A crossed roller bearing carries the table of a rotary stage. This part holds its outer ring up against a lip in the steel housing. Heights are from the stage's mounting face.

- Bearing: outside diameter 60 mm, lower face at z 20.5. The outer ring's face is free outside 46 mm diameter.
- Housing: lower face at z 20.3 round the bearing, inside a 75.6 mm recess that opens downward at z 14.5. Eight M3 threads on a 67 mm circle, the first at 22.5°, 5.5 mm deep.
- The base closes the recess at z 14.5; nothing may stand below that.
- Inside, a part of 41 mm diameter turns at up to 350 rpm.
- Load: a tilting moment of 5.3 N m on the bearing, either way round, and 210 N down from the table and what it carries.
- The bearing must be held all round, whatever its width tolerance.
- 150 a year, in a clean room.

The clamp must press on the bearing and on nothing else. The bearing's face lies 0.2 mm inside the housing, so I give the ring a raised land, 59.8 mm across and 0.5 mm high. It enters the seat and leaves 0.3 mm between ring and housing, more than any width tolerance of the bearing.

To keep the land from lifting under 5.3 N m takes 2 × 5.3 / 0.028 = 380 N. The 210 N from the table also hang on this ring, which makes 590 N, or 74 N a screw. Eight screws are there for even pressure, not for strength. They pull 3.6 mm outside the land's edge and try to twist the ring, so it is 5 mm thick. Countersunk holes keep their heads flush at z 15, 0.5 mm above the base.

The bore of 51.5 mm leaves a land 4 mm wide on the outer ring's face and stays 5 mm clear of the turning part. Stainless 303 cuts freely and needs no plating. The ring is turned from tube, parted off, faced, and drilled from its outer face.

The part in CadQuery (millimetres):

```python
"""Outer clamp. Presses the bearing's outer ring against the lip"""

import cadquery as cq

EDGE, LEAD_IN = 0.3, 0.5
CLEAR = {2: 2.4, 2.5: 2.9, 3: 3.4, 4: 4.5}
SUNK = {2.5: 5.6, 3: 6.72}  # heads of ISO 10642
BEARING_OD = 60
BEARING_Z = 20.5
OUTER_SHOULDER = 51.5
CLAMP_SCREWS, CLAMP_T, CLAMP_LAND = 8, 5, 0.5
OUTER_CLAMP_Z = BEARING_Z - CLAMP_LAND - CLAMP_T
OUTER_CLAMP_D = 75.4
OUTER_CLAMP_PCD = 67

OUTER_CLAMP = [
    (OUTER_SHOULDER / 2, BEARING_Z),
    (BEARING_OD / 2 - 0.1, BEARING_Z),
    (BEARING_OD / 2 - 0.1, OUTER_CLAMP_Z + CLAMP_T),
    (OUTER_CLAMP_D / 2 - EDGE, OUTER_CLAMP_Z + CLAMP_T),
    (OUTER_CLAMP_D / 2, OUTER_CLAMP_Z + CLAMP_T - EDGE),
    (OUTER_CLAMP_D / 2, OUTER_CLAMP_Z),
    (OUTER_SHOULDER / 2 + LEAD_IN, OUTER_CLAMP_Z),
    (OUTER_SHOULDER / 2, OUTER_CLAMP_Z + LEAD_IN),
]

clamp = (
    cq.Workplane("XZ")
    .polyline(OUTER_CLAMP)
    .close()
    .revolve(360, (0, 0, 0), (0, 1, 0))
    .faces("<Z")
    .workplane(origin=(0, 0, 0))
    .polarArray(OUTER_CLAMP_PCD / 2, 180 / CLAMP_SCREWS, 360, CLAMP_SCREWS)
    .cskHole(CLEAR[3], SUNK[3], 90)
)

result = clamp
```
